On each axis of a small milling machine this part ties the ball nut to the carriage and passes on up to 700 N. Datum: the screw's axis and the inner face of the nut's flange. The nut's body is 14 mm in diameter and 12 mm long; its flange is 4 mm thick, with four M3 screws on a 21 mm circle, 30° above and below the horizontal. The carriage's face is 12 mm above the axis, less a 1 mm ground shim, with M3 screws 15.5 and 22.5 mm behind the flange and 9 mm to each side. On two of the axes a 4 x 1 mm magnet faces down, 13 mm behind the flange. A ring of 10 mm bore strikes the back, 26 mm behind the flange. The channel around it is 30 mm wide, its floor at least 10 mm below the axis. On the two axes with the magnet a switch board lies in the channel, and the block passes over its plug, whose top is 9.5 mm below the axis. Fifteen are needed a year.

The flange must sit square to the screw, or the nut's balls are loaded unevenly, and it runs stiff and wears early. The 14 mm seat is therefore bored in one setting with the flange's face, with the block's finished top against the vice's fixed jaw, because the top sets both true to the screw. I mill the block from 6061-T6 bar, 26 x 24 x 20 mm.

It reaches 9 mm below the axis, which clears the floor by at least 1 mm and the board's plug by 0.5 mm, and leaves 2 mm of metal under the nut. Its width leaves 3 mm on each side. Behind the nut the bore narrows to 9.5 mm, less than the stop ring's 10 mm, so the whole ring lands on metal.

The thrust acts 12 mm below the carriage: 700 x 12 = 8.4 N m. Tipping about the back edge, that pulls the two top screws nearer the flange with about 360 N each, well below an M3 screw's preload of some 1.5 kN. A pocket 1 mm deep takes the magnet flush.

CAD program (CadQuery, mm):

```python
"""Nut block. On X and Y its underside carries the limit magnet.

The origin is on the screw's axis, 11 mm behind the inner face of the nut's flange; x points to the flange and z to the carriage.
"""

import math
import cadquery as cq

PITCH = {2: 0.4, 3: 0.5, 4: 0.7, 5: 0.8, 6: 1, 10: 1.5}
BOND_GAP = 0.1
NUT_D, NUT_LENGTH, NUT_CIRCLE = 14, 12, 21
NUT_BLOCK_X = (-15, 11)
NUT_BLOCK_W, NUT_BLOCK_BELOW, NUT_BLOCK_ABOVE = 24, 9, 11
NUT_BLOCK_BORE = 9.5
NUT_BLOCK_SCREWS = [(x, y) for x in (-11.5, -4.5) for y in (-9, 9)]
LIMIT_MAGNET_D, LIMIT_MAGNET_H = 4, 1
BOARD_X = sum(NUT_BLOCK_X) / 2


def on_circle(d, angles=(45, 135, 225, 315)):
    return [(d / 2 * math.cos(math.radians(a)), d / 2 * math.sin(math.radians(a))) for a in angles]


def tap(body, side, points, m, reach):
    """Blind threads for screws that enter by reach."""
    return body.faces(side).workplane(origin=(0, 0, 0)).pushPoints(points).hole(m, reach + 4 * PITCH[m])


NUT_HOLES = on_circle(NUT_CIRCLE, (30, 150, 210, 330))

back, face = NUT_BLOCK_X
block = (
    cq.Workplane("XY", origin=(back, 0, -NUT_BLOCK_BELOW))
    .box(face - back, NUT_BLOCK_W, NUT_BLOCK_BELOW + NUT_BLOCK_ABOVE, centered=(False, True, False))
    .faces(">X").workplane(origin=(0, 0, 0))
    .hole(NUT_BLOCK_BORE)
    .faces(">X").workplane(origin=(0, 0, 0))
    .cskHole(NUT_D, NUT_D + 2 * 0.3, 90, NUT_LENGTH + 0.5)
)
block = tap(block, ">X", NUT_HOLES, 3, 6)
block = tap(block, ">Z", NUT_BLOCK_SCREWS, 3, 6.5)
block = (
    block.faces("<Z").workplane(origin=(BOARD_X, 0, 0))
    .hole(LIMIT_MAGNET_D + BOND_GAP, LIMIT_MAGNET_H)
)

result = block
```
